A bracket is needed to tie a micro servo to a hobby robot built on 3.2 mm holes at 8 mm pitch. From the output axis the servo's case runs 6.1 mm one way (the near end) and 16.7 mm the other, and is 12.3 mm wide. Its ears, undersides 18.5 mm above its base, have 2 mm rivet holes at 8.6 and 19.2 mm. A flat lead, 3.6 x 1.2 mm, leaves the near end low down. On the axis, below the base, the bracket carries a 2.5 mm rivet as pivot for a swinging yoke; the rivet's tip comes within 1.9 mm of the base. The yoke's leg sweeps past 4.8 mm below the base, and the near end must stay within 15 mm of the axis. Other brackets join by a square of four holes round a centre hole. Stall torque is 0.216 N m. 20,000 a year, as light as practical.

Stall puts 216 / 27.8 = 8 N on each ear rivet, so 1 mm 5052 aluminium is enough, and it bends at a 1 mm radius without cracking. A progressive die pierces and folds it.

The shape is a flat-bottomed U with its leg tips turned inward as flanges under the ears. The flanges leave 23.2 mm for the 22.8 case, and the open sides let the servo slide in with its lead trailing. At 22.8 high, the web's outer face lies 4.3 below the base, 0.5 clear of the yoke.

The near leg stands 11.7 from the axis, so its corners sweep 13.5, and it leaves 4.6 mm for the lead to turn. The far leg leaves 10 mm for rivet tips. Both legs carry the square of four, and the web has two rows on the grid. The ear holes are drilled after bending, because one ends 0.1 mm from a bend.

CAD program (build123d, mm):

```python
"""Holder. The web's outer face lies on z = 0; the pivot hole is at +x."""

from build123d import *

CASE_L = 22.8
AXIS_END = 6.1  # output axis to the near end of the case
CASE_X = AXIS_END - CASE_L / 2
EAR_PITCH = 27.8
EAR_HOLE = 2.0
EAR_X = (CASE_X - EAR_PITCH / 2, CASE_X + EAR_PITCH / 2)
SHEET, BEND_R, GRID, RIVET_HOLE, CENTRE_HOLE = 1.0, 1.0, 8.0, 3.2, 2.5
HOLDER_L, HOLDER_W = 39.4, 13.6
HOLDER_H, CASE_PLAY = 22.8, 0.2  # legs, their holes and the flanges' lengths
FLANGE_TIPS = (GRID + CASE_X - CASE_L / 2 - CASE_PLAY, GRID + AXIS_END + CASE_PLAY)
HOLDER_GRID_HOLES = [(i * GRID, j * GRID, RIVET_HOLE) for i in (-0.5, 0.5) for j in (-1.5, -0.5, 0.5, 1.5)]
HOLDER_CENTRE_HOLES = [(0, -GRID, RIVET_HOLE), (0, GRID, CENTRE_HOLE)]
HOLDER_LEG_HOLES = [(0, 0, CENTRE_HOLE), *[(i * GRID, j * GRID, RIVET_HOLE) for i in (-0.5, 0.5) for j in (-0.5, 0.5)]]


def punched(holes):
    with BuildSketch(mode=Mode.PRIVATE) as pattern:
        for x, y, d in holes:
            with Locations((x, y)):
                Circle(d / 2)
    return pattern.sketch


with BuildPart() as holder:
    with BuildSketch(Plane.XZ):
        with Locations((0, HOLDER_H / 2)):
            RectangleRounded(HOLDER_L, HOLDER_H, BEND_R + SHEET)
            RectangleRounded(HOLDER_L - 2 * SHEET, HOLDER_H - 2 * SHEET, BEND_R, mode=Mode.SUBTRACT)
        with Locations((sum(FLANGE_TIPS) / 2, HOLDER_H)):
            Rectangle(FLANGE_TIPS[1] - FLANGE_TIPS[0], 4 * SHEET, mode=Mode.SUBTRACT)
    extrude(amount=HOLDER_W / 2, both=True)
    with BuildSketch(Plane.XY.rotated((0, 0, -90))):
        add(punched(HOLDER_GRID_HOLES + HOLDER_CENTRE_HOLES))
    extrude(amount=SHEET, mode=Mode.SUBTRACT)
    with BuildSketch(Plane.YZ):  # the far leg takes the web of another yoke; on the near leg that would block the swinging one
        with Locations((0, HOLDER_H / 2)):
            add(punched(HOLDER_LEG_HOLES))
    extrude(amount=HOLDER_L, both=True, mode=Mode.SUBTRACT)
    with Locations(*[(GRID + x, 0, HOLDER_H) for x in EAR_X]):
        Hole(EAR_HOLE / 2, 2 * SHEET)

result = holder.part
```
